A floodlight stands above the outer end of a submersible's light bar, and needs a support, two a year. The bar's end is a level stainless tube of 40 mm diameter, running across the craft, to which the support is welded. From the tube's axis, the centre of the lamp's flat back lies 230 mm aft and 300 mm up; the lamp looks forward and dips 13°. Its back is 92 mm across and has two M6 threads 44 mm apart on a level line. The lamp weighs 3 kg, is 316 mm long and 208 mm across, and has its centre of mass about 165 mm ahead of its back. The hoist can double its weight. It works in sea water.

The lamp's back lies well behind the tube but its mass does not: the centre of mass is only about 70 mm aft of the tube's axis. So a single strip that leans back from the tube and turns up behind the lamp is enough.

It is 4 mm stainless 316, 90 mm wide, cut on the laser and folded twice with a 6 mm inside radius. A 60 mm foot lies on top of the tube for welding. The long leg climbs at about 45° for 300 mm, and the last leg stands square to the lamp's axis, with two 6.6 mm holes.

A 62 × 200 mm window in the long leg saves 0.4 kg high up and leaves a 14 mm strip on each side. At the window's upper end the lamp's lever is about 140 mm: 59 N × 140 / (2 × 14 × 4² / 6) = 111 MPa at 2 g, against a yield of about 205 MPa.

The model, in CadQuery:

```python
"""Lamp bracket, drawn where it stands along and above the craft: the tube's axis runs along x at y = -1685, z = 1320. Forward is -y, and z is up."""

from math import atan2, cos, radians, sin
import cadquery as cq

CLEAR = {3: 3.4, 4: 4.5, 5: 5.5, 6: 6.6, 8: 9, 10: 11, 12: 13.5, 16: 17.5, 20: 22}  # clearance holes

BAR_Y = -1685
BAR_Z = 1320
STRUT_D = 40
LAMP_DIP = 13
LAMP_SEAT = cq.Plane((0, -1455, 1620), (1, 0, 0), (0, -cos(radians(LAMP_DIP)), -sin(radians(LAMP_DIP))))


def strip(line, headings, t, r, width):
    """Sheet of thickness t, centred on x = 0, bent leftward twice along a centre line of corners (y, z), with inside radius r."""
    inner, outer = [], []
    for (y, z), before, after in zip(line, headings[:1] + headings, headings + headings[-1:]):
        middle = (before + after) / 2
        reach = t / 2 / cos((after - before) / 2)
        inner.append((y - reach * sin(middle), z + reach * cos(middle)))
        outer.append((y + reach * sin(middle), z - reach * cos(middle)))
    sheet = cq.Workplane("YZ").workplane(offset=-width / 2).polyline(inner + outer[::-1]).close().extrude(width)
    for side, radius in ((inner, r), (outer, r + t)):
        first, second = [cq.selectors.NearestToPointSelector((0, *p)) for p in side[1:3]]
        sheet = sheet.edges(first + second).fillet(radius)
    return sheet


def back(up):
    return LAMP_SEAT.toWorldCoords((0, up, -2))


line = [
    (BAR_Y - 25, BAR_Z + STRUT_D / 2 + 2),
    (BAR_Y + 35, BAR_Z + STRUT_D / 2 + 2),
    (back(-70).y, back(-70).z),
    (back(35).y, back(35).z),
]
rise = atan2(line[2][1] - line[1][1], line[2][0] - line[1][0])
slope = cq.Plane((0, *line[1]), (1, 0, 0), (0, -sin(rise), cos(rise)))

window = (
    cq.Workplane(slope)
    .workplane(offset=-3)
    .placeSketch(cq.Sketch().push([(0, 147)]).rect(62, 200).reset().vertices().fillet(12))
    .extrude(6)
)
holes = cq.Workplane(LAMP_SEAT).pushPoints([(-22, 0), (22, 0)]).circle(CLEAR[6] / 2).extrude(-4)

bracket = strip(line, [0, rise, radians(90 + LAMP_DIP)], 4, 6, 90).cut(window).cut(holes)

result = bracket
```
